Each lifting arm of a pallet dispenser hangs on an upright 100 mm square tube, which slides sideways on two horizontal rods. This part joins the tube to its three slide blocks.

Datum: tube's centre line at the lower rod's height; x outward, z up.

- Tube: against the front, x = −50 to 50, z = −130 to 765.
- Slide blocks: against the rear, centred at (0, 0), (−225, 0) and (0, 700); each 71.5 mm wide, 120 mm high and 90 mm deep, with two M10 × 100 screws from behind at ±48 mm in height.
- Cylinder lug, 30 × 40 mm: welded to the rear at x = 35, z = 105 on one arm and 190 on the other.
- Loads, every cycle: 6.4 kN fore and aft at upper and lower rod from a full stack; a closing force of 1.7 kN, up to 1,675 mm ahead of the rods, turns the arm about the vertical.
- Room: x = −273 to 75, z = −95 to 820.
- 60 a year.

The closing force sets the thickness. It makes 1.7 × 1.675 = 2.8 kN m about the vertical, and only the two lower blocks, 225 mm apart, can resist it: 12.5 kN each. The inner one hangs 175 mm beyond the tube's edge, so the plate bends by 2.2 kN m. Spread over a strip about 300 mm high, 20 mm of plate sees 110 MPa; 15 mm would see 195 at every cycle, next to a weld.

I cut it by laser from S355. The plate is wide at the bottom for the inner block, then tapers to 118 mm at the top, where there is one block. It runs 830 mm along the tube for a long weld.

The 100 mm screws pass the 90 mm blocks and hold by 10 mm in six tapped M10 holes. These go right through, so one flat plate turned round serves both arms. The threads are masked for coating.

The model, in CadQuery:

```python
"""Root plate.

x runs outward from the tube's centre line. z is the height above the floor: the lower rod lies at 840, not at 0.
"""

import cadquery as cq

SIDES = (-1, 1)
CARRIAGE_ZS = (775, 1605)
ROOT_T = 20
BLOCK_SCREW = 48
ROD_ZS = (840, 1540)
BLOCKS = ((0, ROD_ZS[0]), (-225, ROD_ZS[0]), (0, ROD_ZS[1]))  # outward from the arm's axis; height


low, high = CARRIAGE_ZS
outline = [(-265, low), (58, low), (58, high), (-60, high), (-265, low + 140)]
p = cq.Workplane("XZ").polyline(outline).close().extrude(ROOT_T / 2, both=True).edges("|Y").fillet(8)

circles = (
    cq.Workplane("XZ")
    .pushPoints([(x, z + s * BLOCK_SCREW) for x, z in BLOCKS for s in SIDES])
    .circle(10 / 2)
    .extrude(ROOT_T / 2, both=True)
)

result = p.cut(circles)
```
